Design the sheet from which a servo motor's 90 mm rotor core is stacked. The motor has six poles and a peak torque of 40 N m.

- Shaft: 28.04 mm across, with a round-ended key 8 mm wide and 80 mm long, whose top lies 17 mm from the axis.
- Magnets: arcs of 48°, inner radius 29.5 mm, glued on in two rows of six. The front row is turned 10° against the rear row, 5° each side of a position symmetrical about the key.
- The sheet must locate the magnets round the axis.
- The same sheet must serve both rows.
- Low inertia is wanted, and the key's seat should not leave the rotor badly out of balance.
- Quantity: 540,000 a year.

One tool for both rows means a sheet that works either way up. The six nibs that locate the magnets are therefore set 5° off the keyway. Turning over half of the sheets moves their magnets by 10°.

The sheet is 0.5 mm M400-50A from a progressive die, with bore and outline cut together. Its rim is 58.9 mm across, which leaves 0.05 mm for glue. The nibs stand 1 mm high and leave 0.3° beside each magnet.

Six holes on a 42 mm circle take out weight. They lie within 5° of a pole's middle, where the flux divides and little passes sideways. Four are 9 mm; the two across from the keyway are 9.2 mm, to offset the space the key leaves empty.

The bore is 28 mm, 0.04 mm tight on the shaft: a medium press, in the range of H7/s6, that centres the core. The key is sized to carry the torque without its grip. The keyway is 8.1 mm wide. At 40 N m the key's flank sees only about 12 MPa.

The part in CadQuery (millimetres):

```python
"""Rotor lamination."""

import math
import cadquery as cq

SHEET = 0.5
SLOTS, POLES = 18, 6
CORE_D = 58.9
CORE_BORE = 28
ROTOR_HOLE, BALANCE_HOLE, ROTOR_HOLE_CIRCLE = 9, 9.2, 42  # the two holes across from the keyway are larger, and balance what the key leaves empty
MAGNET_ANGLE = 48
MAGNET_ROWS = 2
NIB_H, NIB_PLAY = 1, 0.3  # a nib between two poles locates their magnets; its play is in degrees a side
SKEW = 360 / SLOTS / MAGNET_ROWS  # the nibs are half of this off the keyway, and the front half of the sheets is turned over
CORE_KEY = (8, 7, 80, 4, 3.3)
CORE_KEY_PLAY = 0.1  # the key, bedded in epoxy, is sized to carry the torque without the grip of the core's press fit


def polar(radius, angle):
    return (radius * math.cos(math.radians(angle)), radius * math.sin(math.radians(angle)))


def sector(r0, r1, a0, a1, corner):
    """A piece of a ring between two radii and two angles."""
    return (
        cq.Workplane("XY")
        .moveTo(*polar(r0, a0))
        .threePointArc(polar(r0, (a0 + a1) / 2), polar(r0, a1))
        .lineTo(*polar(r1, a1))
        .threePointArc(polar(r1, (a0 + a1) / 2), polar(r1, a0))
        .close()
        .extrude(SHEET)
        .edges("|Z")
        .fillet(corner)
    )


POLE_ANGLES = [(k + 0.5) * 360 / POLES for k in range(POLES)]
ROTOR_HOLES = [(BALANCE_HOLE if abs(angle - 180) < 360 / POLES else ROTOR_HOLE, polar(ROTOR_HOLE_CIRCLE / 2, angle)) for angle in POLE_ANGLES]
CORE_KEYWAY = [(CORE_BORE / 2 + x, side * (CORE_KEY[0] + CORE_KEY_PLAY) / 2) for x, side in ((-2, -1), (CORE_KEY[4], -1), (CORE_KEY[4], 1), (-2, 1))]


def rotor_rim():
    """The core's rim, with a nib between each two poles."""
    half = (360 / POLES - MAGNET_ANGLE) / 2 - NIB_PLAY
    nib = sector(CORE_D / 2 - NIB_H, CORE_D / 2 + NIB_H, -half, half, 0.3)
    rim = cq.Workplane("XY").circle(CORE_D / 2).extrude(SHEET)
    for k in range(POLES):
        rim = rim.union(nib.rotate((0, 0, 0), (0, 0, 1), SKEW / 2 + k * 360 / POLES))
    return rim


keyway = cq.Workplane("XY").polyline(CORE_KEYWAY).close().extrude(SHEET).edges("|Z").fillet(0.3)
bore = cq.Workplane("XY").circle(CORE_BORE / 2).extrude(SHEET)

lamination = rotor_rim().cut(bore).cut(keyway)
for d, place in ROTOR_HOLES:
    lamination = lamination.cut(cq.Workplane("XY").moveTo(*place).circle(d / 2).extrude(SHEET))

result = lamination
```
